The discharge straight of a washdown conveyor needs a side that holds the driven shaft yet lets it drop out for cleaning. Sizes are in mm, along from the joint with the bend and down from the belt's sliding level.

- Joint: M8 bolts 24 along, 25 and 165 down.
- Cross bars and stand: M8 bolts 100, 500, 795 and 885 along, 25 and 60 down.
- Guide rail pockets, 3.2 wide and 26 high: 100, 500 and 885 along.
- Roller shaft, 20 with 14 necks: 100 along, 155 down.
- Driven shaft: 1,005 along, 66.6 down. Its bearing plate, 13 outside, takes M8 bolts at 1,005 along, 16.6 down and at 957 and 1,053 along, 171.6 down. A 30 wide tongue on the plate reaches inward below the shaft. All leave downward together.
- The belt's edge runs 22.6 inside the outer face. Its slack loop hangs about 230 down, an estimated 275 in a 60 °C wash, and must be covered.
- Belt pull: 500 N, shared by two sides.
- 60 yearly.

The slack loop sets the depth and the drop-out shaft sets the shape. At 290 mm deep, the side still covers the loop in a hot wash.

I make it from 2.7 mm stainless 304, laser-cut, brushed and bent. A sheet this deep and thin needs stiffening, so a 90° vee runs along it, 215 mm down. That is below all the bolts and the roller's keyhole, and the vee's point clears the belt's edge by over 6 mm.

A slot 51 mm wide runs from the shaft down through vee and lip. The 30 mm tongue passes with about 10 mm on each side. The slot cuts the lower edge in two, but the bolted bearing plate bridges it, with one bolt above and one on each side.

The bottom edge is turned out by 45° to shed water. It reaches 10.6 mm, so the plate, 13 mm out, slides down past it.

Three tabs, 70 x 25 mm, locate the lift-off rail, and two groups of slots let the hose in. A second keyhole is spare.

The part in CadQuery (millimetres):

```python
"""Drive side near.

Stations along the belt are counted from the end of the bend's arc, 105 before the joint; the piece's own origin is at the joint.
"""

import math
import cadquery as cq

CURVE_LEAD = 105  # straight at each end of the curve section
DRIVE_LEN = 1095
DRIVE_END = CURVE_LEAD + DRIVE_LEN
HEAD_X = DRIVE_END - 90
SEAM = 0.5  # each section ends this far short of a joint
BELT_T = 13
BELT_PITCH = 25.4
TEETH = 18
PITCH_R = round(BELT_PITCH / 2 / math.sin(math.pi / TEETH), 1)
SHAFT_Z = BELT_T / 2 - PITCH_R
SHEET_T, SHEET_BEND_R = 2.7, 3
EDGE_BREAK = 0.3  # brushed onto the cut edges of the sides, legs and braces that are too long to tumble
DRIVE_DEPTH = 290
BEAD = 15
DRIVE_BEAD_Z = -215
DRIP_LIP, SIDE_CORNER_R = 11, 4  # the lip is turned out by 45 degrees
PORT_LEN, PORT_H, PORT_PITCH, PORT_COUNT, PORT_Z = 150, 11, 17.5, 4, -45  # one group of wash slots
DRIVE_PORTS = (370, 715)
KEYHOLE_D, KEYHOLE_SEAT_D, KEYHOLE_RISE, SPARE_KEYHOLE_Z, DRIVE_SPARE_KEYHOLE = 23, 14.4, 16, -60, 545
TAB_W, TAB_H, TAB_R = 70, 25, 4  # they hold the straight rails, at 105 MPa under a push of 200 N
SHAFT_HOLE = 51  # round at the tail, a drop-out slot at the head
SPACER_ZS = (-25, -60)
DRIVE_SPACERS = (205, 605, 990)
NECK_D = 14  # grooves that seat the wear strips and the return shafts
ROLLER_Z = -155
KEYHOLE_Z = ROLLER_Z + (KEYHOLE_SEAT_D - NECK_D) / 2
DRIVE_ROLLER = DRIVE_SPACERS[0]
SPLICE_PITCH = 48
SPLICE_ZS = (SPACER_ZS[0], -165)
DRIVE_STAND_X = 900
TOP_BOLT, LOW_BOLTS = (0, 50), [(s * 48, -105) for s in (-1, 1)]
HEX = {4: (7, 2.8, 3.2, 4.5, 3.3), 8: (13, 5.3, 6.8, 9, 6.8), 10: (16, 6.4, 8.4, 11, 8.5)}
M8_HOLE = HEX[8][3]


def elevation(x=0):
    """The side view, for a piece whose origin is at station x; it extrudes toward -y."""
    return cq.Workplane("XZ", origin=(-x, 0, 0))


def folded(workplane, points, thickness, radius):
    """The section of a sheet folded at the given points of its middle line."""
    points = [cq.Vector(*point) for point in points]
    runs = [(b - a).normalized() for a, b in zip(points, points[1:])]
    normals = [cq.Vector(-run.y, run.x) for run in runs]
    half = thickness / 2
    skins = []
    for offset in (half, -half):
        skin = [points[0] + normals[0] * offset]
        for point, a, b in zip(points[1:-1], normals, normals[1:]):
            bend = math.copysign(radius + half, a.cross(b).z)
            centre = point + (a + b) * (bend / (1 + a.dot(b)))
            skin += [centre + n * (offset - bend) for n in (a, (a + b).normalized(), b)]
        skin.append(points[-1] + normals[-1] * offset)
        skins.append(skin)
    left, right = skins

    section = workplane.moveTo(right[0].x, right[0].y)
    for skin in (left, right[::-1]):
        section = section.lineTo(skin[0].x, skin[0].y)
        for i in range(1, len(skin) - 1, 3):
            begin, middle, end = skin[i:i + 3]
            section = section.lineTo(begin.x, begin.y).threePointArc((middle.x, middle.y), (end.x, end.y))
        section = section.lineTo(skin[-1].x, skin[-1].y)
    return section.close()


def across_sheet(edge):
    return math.isclose(edge.Length(), SHEET_T, abs_tol=0.001)


def free_corner(edge):
    """The corners of the side's drip lip, and the top corner at its free end."""
    centre = edge.Center()
    at_lip = centre.z < 1 - DRIVE_DEPTH
    at_top = centre.x > DRIVE_LEN - 1 and centre.z > -1
    return across_sheet(edge) and (at_lip or at_top)


def cut_edge(edge):
    """The cut edges on both faces of the sheet, less those of the holes that bolts cover."""
    bolt_hole = math.isclose(edge.Length(), math.pi * M8_HOLE, abs_tol=0.1)
    bend_line = (
        edge.geomType() == "LINE"
        and edge.BoundingBox().xlen > 1
        and DRIP_LIP - DRIVE_DEPTH - 5 < edge.Center().z < DRIVE_BEAD_Z + BEAD + 5
    )
    return not (across_sheet(edge) or bolt_hole or bend_line)


# the origin is on the top edge of the outer face, at the start of the section
mid = SHEET_T / 2
line = [
    (mid, TAB_H),
    (mid, DRIVE_BEAD_Z + BEAD),
    (mid + BEAD, DRIVE_BEAD_Z),
    (mid, DRIVE_BEAD_Z - BEAD),
    (mid, DRIP_LIP - DRIVE_DEPTH),
    (mid - DRIP_LIP, -DRIVE_DEPTH),
]
side = folded(cq.Workplane("YZ", origin=(SEAM, 0, 0)), line, SHEET_T, SHEET_BEND_R).extrude(DRIVE_LEN - SEAM)

# down to the deck between the tabs
tabs = (
    elevation(CURVE_LEAD)
    .pushPoints([(x, 0) for x in DRIVE_SPACERS])
    .rect(TAB_W, 2 * TAB_H)
    .extrude(2 * SHEET_T, both=True)
    .edges("|Y")
    .fillet(TAB_R)
)
gaps = (
    elevation(CURVE_LEAD)
    .moveTo(CURVE_LEAD, 0)
    .rect(DRIVE_LEN, TAB_H, centered=False)
    .extrude(2 * SHEET_T, both=True)
    .cut(tabs)
)
side = side.cut(gaps)

bolts = [(x, z) for x in (*DRIVE_SPACERS, DRIVE_STAND_X) for z in SPACER_ZS]
bolts += [(CURVE_LEAD + SPLICE_PITCH / 2, z) for z in SPLICE_ZS]
bolts += [(HEAD_X + x, SHAFT_Z + z) for x, z in (TOP_BOLT, *LOW_BOLTS)]
side = side.cut(elevation(CURVE_LEAD).pushPoints(bolts).circle(M8_HOLE / 2).extrude(2 * BEAD, both=True))

ports = [(x, PORT_Z + (i - (PORT_COUNT - 1) / 2) * PORT_PITCH) for x in DRIVE_PORTS for i in range(PORT_COUNT)]
side = side.cut(elevation(CURVE_LEAD).pushPoints(ports).slot2D(PORT_LEN, PORT_H).extrude(2 * BEAD, both=True))

keyholes = [(DRIVE_ROLLER, KEYHOLE_Z), (DRIVE_SPARE_KEYHOLE, SPARE_KEYHOLE_Z)]
seats = (
    elevation(CURVE_LEAD)
    .pushPoints([(x, z + KEYHOLE_RISE / 2) for x, z in keyholes])
    .slot2D(KEYHOLE_RISE + KEYHOLE_SEAT_D, KEYHOLE_SEAT_D, 90)
    .extrude(2 * BEAD, both=True)
)
entries = (
    elevation(CURVE_LEAD)
    .pushPoints([(x, z + KEYHOLE_RISE) for x, z in keyholes])
    .circle(KEYHOLE_D / 2)
    .extrude(2 * BEAD, both=True)
)
side = side.cut(seats).cut(entries)

# the head shaft drops out through it
notch = (
    elevation(CURVE_LEAD)
    .center(HEAD_X, SHAFT_Z - DRIVE_DEPTH / 2)
    .slot2D(DRIVE_DEPTH + SHAFT_HOLE, SHAFT_HOLE, 90)
    .extrude(2 * BEAD, both=True)
)
side = side.cut(notch)

side = side.edges().filter(free_corner).fillet(SIDE_CORNER_R)

result = side.edges().filter(cut_edge).chamfer(EDGE_BREAK)
```
